Filler is needed for a vacuum-tight joint between a metallised ceramic rod and a nickel-plated metal sleeve.

- The sleeve stands mouth up. Its bore is 12.6 and its outside 13.45, both edges chamfered 0.1.
- The rod is 12.5 across and goes 3 deep into the mouth. It stays 12.5 for 2.7 above it. Further up it has ribs 14 across; below, it is nowhere wider than 12.5.
- The filler must stay in place by itself while other pieces are stacked, then run down into the gap.
- One furnace run in vacuum at 820 °C, without flux. The finished joint is baked at 450 °C.
- No zinc or cadmium.
- 800 a year, with no tooling made for it.

A ring that rests on the sleeve's mouth holds itself and feeds the gap from above. I use silver-copper eutectic, BVAg-8: it melts at about 780 °C, below the furnace's 820 and far above the bake, and holds no zinc or cadmium.

The ring is one turn of ribbon, 0.3 thick and 1.2 wide, with butted ends, so it needs no die. Its 12.6 bore clears the rod's 12.5 but not the 14 ribs, so the ring is laid on the mouth first and the rod is lowered through it. Its 13.2 outside stays within the sleeve's rim.

The amount follows from the gap. At 0.05 a side over 3 of depth, the joint takes at most about 5.9 mm³. The ring holds 14.6 mm³, so enough is left for a fillet at the mouth.

The part in build123d (millimetres):

```python
"""Sleeve braze ring. Filler for the joint of sleeve and insulator."""

from build123d import *

SLEEVE_END_BORE = 12.6
RIBBON_T = 0.3
RIBBON_W = 1.2
STANDING = (Align.CENTER, Align.CENTER, Align.MIN)
bore = SLEEVE_END_BORE
thickness = RIBBON_T
width = RIBBON_W

with BuildPart() as ring:
    Cylinder(bore / 2 + thickness, width, align=STANDING)
    Hole(bore / 2)

result = ring.part
```
